- Joins a robot's shoulder reducer to its upper-arm tube, and leads the cables from one to the other.
- Datum: where the shoulder axis (y) crosses the tube's axis (z).
- Reducer output face at y = −46, facing +y: Ø105; six M10 threads on Ø72, in threes 30° apart about +x and −x; 8 mm dowel at z = −40.
- The reducer's fixed nose, Ø118, ends at y = −53.
- Round the reducer stands a fixed rim that ends at y = −71; the reducer's screw heads, inside Ø143, end at y = −65.
- Tube flange on z = 105: Ø92, spigot 70 × 15, six M6 on 80, 5 mm dowel between two of them.
- Cables come in along the axis from +y, and go up the tube.
- A cover, Ø110, closes the back: four M4 on 99, at 45° to x and z.
- The reducer's grease is let out on its axis, through an M8×1 taper plug.
- At the joint's zero a 3 mm gauge blade enters a notch in the stop lug and one in the fixed rim.
- End stop: a lug 30 wide meets fixed buffers 88 from the axis at y = −58, with 13 kN.
- Torque 412 N m at peak. A crash of the base adds 1.9 kN m sideways.
- Workshop air with dust; 200 needed yearly.

The cables need a hollow corner and the reducer's screws need a way in, so the housing is a drum open at the back, with a neck for the tube. One core forms both rooms. It is sand-cast in A356, which suits 200 a year, and milled from three sides.

The M10 screws go in through the Ø91 mouth and clamp a 14 mm floor. At 412 N m each carries 412 / 0.036 / 6 = 1.9 kN, which friction holds. The near face stands at y = −49, so it clears the reducer's nose by 4.

At the flange the neck is a ring of 92 over 70. In the crash it sees under 40 MPa before the screw holes are counted.

The stop lug is cast on the neck. The blow lands 12 mm out from it and bends the root with under 30 MPa, so 30 mm is thick enough.

The model, in CadQuery:

```python
"""Shoulder housing. Its origin is the brief's datum, and J2 is the shoulder axis.

ARM_Y, J2_Y and the stop's y count from the robot's base axis, which lies at y = -ARM_Y here.
"""

import math
import cadquery as cq

ARM_Y = 158
NOTCH_W, NOTCH_DEPTH = 3, 2  # a 3 gauge blade enters the two notches of a joint at its zero
PITCH = {3: 0.5, 4: 0.7, 5: 0.8, 6: 1, 8: 1.25, 10: 1.5, 16: 1.5, 20: 1.5, 25: 1.5, 32: 1.5}
CLEAR = {3: 3.4, 4: 4.5, 5: 5.5, 6: 6.6, 8: 9, 10: 11, 12: 14}
TIGHT = 0.02  # a dowel's hole or a bearing's journal grips by this much, and a dowel's other hole is this much over
LEAD = 0.5  # lead-in chamfer
DRAFT = 2
LUG_BLEND = 3  # at the root of the stop's cast lug

RV_OUT_D = 105
RV_OUT_Z = 45
RV_OUT_PCD, RV_OUT_ANGLES, RV_OUT_GRIP = 72, (-30, 0, 30, 150, 180, 210), 14
RV_DOWEL = (8, 16)
RV_DOWEL_PCD = 80
J2_Y = 67
J2_STOP_LUG = 30  # its thickness
FLANGE_PCD = 80
FLANGE_SPIGOT_D = 70
FLANGE_SPIGOT_L = 15
FLANGE_KEY = (5, 12)
FLANGE_KEY_ANGLE = 30
SOCKET_CORE = 58
SHOULDER_TOP, SHOULDER_R, SHOULDER_Y = 105, 58, (-49, 34)  # from the crossing of J2 and the tube's axis
SHOULDER_BELLY, SHOULDER_BACK_R, SHOULDER_MOUTH, SHOULDER_WALL = -8, 55, 91, 7
SHOULDER_NECK = [(5, 56, -44, 29, 3.5), (25, 55.5, -45, 32, 3.2), (45, 53, -45.5, 37, 2.8), (65, 49.5, -46, 42.5, 2.4), (85, 47, -46, 45.5, 2.1),
                 (105, 46, -46, 46, 2)]  # z, half width, near, far, fullness
SHOULDER_COVER_PCD = 99
SHOULDER_LUG = [(-69.5, 75, 3), (-59, 75, 6), (-42, 60, 0), (-36, 60, 0), (-36, 101, 0), (-69.5, 101, 3)]  # of the J2 stop, in y and z
GREASE_PLUG = (8, 1, 8)  # DIN 906: thread, pitch and length


def spaced(count, first=0):
    return [first + 360 * k / count for k in range(count)]


def ring(pcd, angles):
    return [(pcd / 2 * math.cos(math.radians(a)), pcd / 2 * math.sin(math.radians(a))) for a in angles]


def tap(part, face, points, d, depth):
    """Threaded holes, with the core drilled two pitches deeper."""
    return (part.copyWorkplane(face)
            .pushPoints(points).hole(d, depth)
            .pushPoints(points).hole(d - PITCH[d], depth + 2 * PITCH[d]))


def ream(part, face, points, d, depth):
    """Dowel holes, drilled a little deeper than they are reamed."""
    return (part.copyWorkplane(face)
            .pushPoints(points).hole(d, depth)
            .pushPoints(points).hole(round(d - 0.2, 1), depth + 0.6))


def rounded(outline):
    """A sketch through (u, v, radius) corners."""
    corners = [corner[:2] for corner in outline]
    sketch = cq.Sketch().polygon(corners + corners[:1])
    for u, v, radius in outline:
        if radius:
            sketch = sketch.reset().vertices(cq.selectors.NearestToPointSelector((u, v, 0))).fillet(radius)
    return sketch.reset()


def stop_lug(thickness, outline):
    """A lug on the parting x = 0; its flanks meet the buffers."""
    parting = rounded(outline).faces().val().outerWire()
    flank = parting.offset2D(-thickness / 2 * math.tan(math.radians(DRAFT)), "intersection")[0]
    place = cq.Plane.named("YZ").location
    halves = [
        cq.Solid.makeLoft([parting.moved(place), flank.moved(place * cq.Location((0, 0, x)))])
        for x in (thickness / 2, -thickness / 2)
    ]
    return cq.Workplane(obj=halves[0]).union(cq.Workplane(obj=halves[1]))


def oval(a, b, fullness, y, z):
    """An ellipse at fullness 2, and squarer above it."""
    def reach(angle):
        return (abs(math.cos(angle)) ** fullness + abs(math.sin(angle)) ** fullness) ** (-1 / fullness)

    angles = [math.radians(angle) for angle in spaced(24, 90)]
    points = [cq.Vector(a * reach(t) * math.cos(t), y + b * reach(t) * math.sin(t), z) for t in angles]
    return cq.Wire.assembleEdges([cq.Edge.makeSpline(points, periodic=True)])


def neck(rows):
    """A tube socket, from inside its barrel to its round end."""
    return cq.Workplane(obj=cq.Solid.makeLoft(
        [oval(half, (far - near) / 2, fullness, (near + far) / 2, z) for z, half, near, far, fullness in rows]))


def barrel(r, near, belly, back_r, far):
    """A drum about y that rounds off from belly to far."""
    return (cq.Workplane("XY")
            .moveTo(back_r, far).lineTo(0, far).lineTo(0, near).lineTo(r, near).lineTo(r, belly)
            .tangentArcPoint((back_r, far), relative=False)
            .close()
            .revolve(360, (0, 0, 0), (0, 1, 0)))


SHOULDER_SEAT_Y = J2_Y + RV_OUT_Z - ARM_Y
SHOULDER_FLOOR_Y = SHOULDER_SEAT_Y + RV_OUT_GRIP
SHOULDER_SEAT = cq.Workplane("XZ", origin=(0, SHOULDER_SEAT_Y, 0))
SHOULDER_BACK = cq.Workplane("ZX", origin=(0, SHOULDER_Y[1], 0))
SHOULDER_SOCKET = cq.Workplane("XY", origin=(0, 0, SHOULDER_TOP))


def shoulder_skin():
    return (barrel(SHOULDER_R, SHOULDER_Y[0], SHOULDER_BELLY, SHOULDER_BACK_R, SHOULDER_Y[1])
            .union(neck(SHOULDER_NECK))
            .union(stop_lug(J2_STOP_LUG, SHOULDER_LUG))
            .edges(cq.selectors.BoxSelector((-16, -48, 60), (16, -40, 103)))  # the lug's root
            .fillet(LUG_BLEND))


def shoulder_room():
    """What the core forms."""
    wide, floor = SHOULDER_R - SHOULDER_WALL, SHOULDER_FLOOR_Y + 2
    return (cq.Workplane("XY")
            .polyline([(0, floor), (wide - 5, floor), (wide, floor + 5), (wide, SHOULDER_BELLY + 4),
                       (SHOULDER_MOUTH / 2 - 2, SHOULDER_Y[1] - 10), (SHOULDER_MOUTH / 2 - 2, SHOULDER_Y[1]), (0, SHOULDER_Y[1])])
            .close()
            .revolve(360, (0, 0, 0), (0, 1, 0))
            .union(cq.Workplane("XY").circle(SOCKET_CORE / 2).extrude(SHOULDER_TOP)))


# Bores with a lead-in, for the reducer and for the tube flange's spigot
reducer_seat = (
    cq.Workplane("XY")
    .polyline([(0, SHOULDER_SEAT_Y), (RV_OUT_D / 2, SHOULDER_SEAT_Y), (RV_OUT_D / 2, SHOULDER_Y[0] + LEAD),
               (RV_OUT_D / 2 + LEAD, SHOULDER_Y[0]), (0, SHOULDER_Y[0])])
    .close()
    .revolve(360, (0, 0, 0), (0, 1, 0))
)
spigot_seat = (
    cq.Workplane("XZ")
    .polyline([(0, SHOULDER_TOP - FLANGE_SPIGOT_L - 1), (FLANGE_SPIGOT_D / 2, SHOULDER_TOP - FLANGE_SPIGOT_L - 1),
               (FLANGE_SPIGOT_D / 2, SHOULDER_TOP - LEAD), (FLANGE_SPIGOT_D / 2 + LEAD, SHOULDER_TOP), (0, SHOULDER_TOP)])
    .close()
    .revolve(360, (0, 0, 0), (0, 1, 0))
)

housing = (
    shoulder_skin()
    .cut(shoulder_room())
    .cut(reducer_seat)
    .cut(SHOULDER_BACK.circle(SHOULDER_BACK_R + 0.5).extrude(20))
    .cut(SHOULDER_BACK.circle(SHOULDER_MOUTH / 2).extrude(SHOULDER_FLOOR_Y - SHOULDER_Y[1]))
    .cut(spigot_seat)
)

# J2 output bolts, clocking dowel and grease outlet
housing = (
    housing.copyWorkplane(SHOULDER_SEAT)
    .pushPoints(ring(RV_OUT_PCD, RV_OUT_ANGLES)).hole(CLEAR[10], RV_OUT_GRIP)
    .pushPoints([(0, 0)]).hole(GREASE_PLUG[0], RV_OUT_GRIP)
)
housing = ream(housing, SHOULDER_SEAT, [(0, -RV_DOWEL_PCD / 2)], RV_DOWEL[0] - TIGHT, RV_DOWEL[1] / 2)

# Cover
housing = tap(housing, SHOULDER_BACK, ring(SHOULDER_COVER_PCD, spaced(4, 45)), 4, 9)

# Tube flange and its clocking dowel
housing = tap(housing, SHOULDER_SOCKET, ring(FLANGE_PCD, spaced(6)), 6, 13)
housing = ream(housing, SHOULDER_SOCKET, ring(FLANGE_PCD, [FLANGE_KEY_ANGLE]), FLANGE_KEY[0] - TIGHT, 7)

# Zero notch, along the lug's near face
notch_length = SHOULDER_LUG[-1][1] - SHOULDER_LUG[0][1] + 4
notch = (
    cq.Workplane("XZ", origin=(0, SHOULDER_LUG[0][0], SHOULDER_LUG[0][1] - 2 + notch_length / 2))
    .slot2D(notch_length + NOTCH_W, NOTCH_W, 90)
    .extrude(-NOTCH_DEPTH)
)
housing = housing.cut(notch)

result = housing
```
